Design the shaft for one half of a pool cleaner's scrubbing roller. Distances run outward from the cleaner's middle. A plain bearing of 6.25 mm bore, shared with the opposite half, ends at 4.6 mm. The roller's hub, from 36 to 76 mm, and a drive gear, from 114 to 130.9 mm, both have 8.1 mm hexagon bores. A side brush with the same hexagon butts on the gear, has its web at 138.3 mm and is held by an M5 x 12 screw along the axis; the screw's pull must be taken at the gear's inner face. The gear hub runs in a ball bearing. A jam puts 1.7 N m between gear and roller. It runs under chlorinated water at 88 rpm, and 40,000 are needed each year.

Three pieces want a hexagon, so the bar itself is one: 8 mm across flats in 316 stainless, sawn to length, with no keys or cross pins to fit. A 6 mm journal is turned on the inner end, from 0.2 to 5 mm, so that it stays in its own half of the shared bearing. The other end is tapped M5, 11 mm deep in a 15 mm hole, for the brush screw. That screw pulls the shaft outward against brush and gear, and a standard clip in a 6 mm groove at 113.3 mm takes the pull at the gear's face. It does so only if the screw is tightened to no more than 1 N m, which pulls with about 1000 / (0.2 × 5) = 1000 N; the 4 N m usual for M5 would pull with 4 kN, more than so small a clip bears. The groove is also the weakest section between gear and roller: 1.7 N m on 6 mm gives 16 × 1700 / (π × 6³) = 40 MPa, which is slight for this steel. The shaft stops 0.3 mm short of the brush's web, so the screw clamps the stack and not the shaft's end.

The model, in OpenSCAD:

```openscad
// Roller shaft. Hexagon bar with a journal for the shared plain bearing, a groove for a clip and an M5 thread for the brush

$fn = 96;

HEX = 8;
HEX_Y = [5, 138];
JOURNAL_D = 6;
JOURNAL_END = 0.2;
ROLLER_CLIP_Y = 113.3;
BRUSH_THREAD = [5, 0.8, 4.2, 11, 15];
CLIP = [6, 12, 0.7];
eps = 0.01;

// A tube between two radii.
module ring(inner, outer, start, end) {
    rotate_extrude()
        translate([inner, start])
            square([outer - inner, end - start]);
}

// A thread at its major diameter, and the tap drill's hole beyond it.
module tapped_hole(thread) {
    d = thread[0];
    core = thread[2];
    depth = thread[3];
    drilled = thread[4];
    rotate_extrude()
        polygon([
            [0, -1], [d / 2, -1], [d / 2, depth], [core / 2, depth],
            [core / 2, drilled], [0, drilled + 0.3 * core]
        ]);
}

module hexagon(flats) {
    circle(r = flats / sqrt(3), $fn = 6);
}

module journal() {
    rotate_extrude()
        polygon([
            [0, JOURNAL_END],
            [JOURNAL_D / 2 - 0.4, JOURNAL_END],
            [JOURNAL_D / 2, JOURNAL_END + 0.4],
            [JOURNAL_D / 2, HEX_Y[0] + eps],
            [0, HEX_Y[0] + eps]
        ]);
}

end = HEX_Y[1];

difference() {
    union() {
        translate([0, 0, HEX_Y[0]])
            linear_extrude(HEX_Y[1] - HEX_Y[0])
                hexagon(HEX);
        journal();
    }
    ring(CLIP[0] / 2, HEX, ROLLER_CLIP_Y - 0.05, ROLLER_CLIP_Y + CLIP[2]);
    translate([0, 0, end])
        rotate([180, 0, 0])
            tapped_hole(BRUSH_THREAD);
}
```
